This part closes the hub of a 20,000 rpm centrifuge rotor over its captive shaft nut, and carries the post that holds the lid down. Heights are from the shoulder on which it lands.

- Rotor: M48 × 1.5 inside thread from height 3 to 8, with a relief below it.
- The lid's plug comes down to height 8.5.
- Post: a knurled foot 20.04 mm across fills heights 1.5 to 4.5; the stem above it is 14 mm across. The lid pulls it up with as much as 2 kN.
- The nut's 19 mm flange rises to height 1.5.
- Service staff must be able to fit it with 15 N m and remove it; users should have no easy way to.
- It must not unbalance the rotor.
- It meets ethanol, detergent and steam.
- Plan for 1,000 a year.

The cover is a threaded disc 8 mm thick, which stays 0.5 mm clear of the lid's plug. It is turned from 6061-T6 bar and hard anodised.

A 20 mm bore, 4.5 mm deep from below, takes the post's foot and lets the nut's flange rise beneath it. Above the bore a lip 3.5 mm thick remains, with a 14.1 mm hole for the stem. The lid's pull therefore draws the post against solid metal and not out of its press fit. At 2 kN the lip shears at 2,000 / (π × 20 × 3.5) = 9 MPa.

For service there are three blind holes, 2.5 mm across and 3 mm deep, on a 20 mm radius. They fit a pin spanner, which users don't carry, and their even spacing keeps the balance.

Both ends of the thread have 1 mm chamfers, so it starts easily.

The part in build123d (millimetres):

```python
"""Hub cover. Z counts from the foot of the rotor's skirt; the shoulder on which the cover lands is at Z = 28.5."""

from build123d import *

BREAK = 0.5
BOSS_Z = 1
CONE_LENGTH = 19.5
THREAD_D = 48
THREAD_CHAMFER = 1
COVER_Z, PIN_D, PIN_R, FIRST_PIN = 36.5, 2.5, 20, -6
COVER_T, PIN_HOLES, PIN_DEPTH = 8, 3, 3  # for a pin spanner
POST_D = 14
POST_PLAY = 0.1
POST_FOOT_D = 20
POST_FOOT_T = 3
NUT_PITCH = 1.25
NUT_TURNS = 4
FLANGE_T = 2.5
SEAT_T = 2
SEAT_Z = BOSS_Z + CONE_LENGTH
SHOULDER_Z, FLANGE_Z = COVER_Z - COVER_T, SEAT_Z + SEAT_T
FLANGE_TOP = FLANGE_Z + FLANGE_T
POST_FOOT_Z = FLANGE_TOP + NUT_TURNS * NUT_PITCH
POST_FOOT_TOP = POST_FOOT_Z + POST_FOOT_T


def half_section(corners):
    """A face to revolve, from corners (r, z) or (r, z, fillet radius)."""
    with BuildSketch(Plane.XZ) as section:
        Polygon(*[corner[:2] for corner in corners], align=None)
        for r, z, radius in [corner for corner in corners if len(corner) == 3]:
            fillet(section.vertices().sort_by_distance((r, z))[0], radius)
    return section.sketch


def chamfered(r, z0, z1, size):
    return [(r - size, z0), (r, z0 + size), (r, z1 - size), (r - size, z1)]


POST_HOLE_R = (POST_D + POST_PLAY) / 2
COVER_OUTSIDE = chamfered(THREAD_D / 2, SHOULDER_Z, COVER_Z, THREAD_CHAMFER)
COVER_INSIDE = [(POST_FOOT_D / 2, SHOULDER_Z, BREAK), (POST_FOOT_D / 2, POST_FOOT_TOP), (POST_HOLE_R, POST_FOOT_TOP, BREAK), (POST_HOLE_R, COVER_Z, BREAK)]

with BuildPart() as cover:
    revolve(half_section(COVER_OUTSIDE + COVER_INSIDE[::-1]), Axis.Z)
    with Locations((0, 0, COVER_Z)), PolarLocations(PIN_R, PIN_HOLES, FIRST_PIN):
        Hole(PIN_D / 2, PIN_DEPTH)

result = cover.part
```
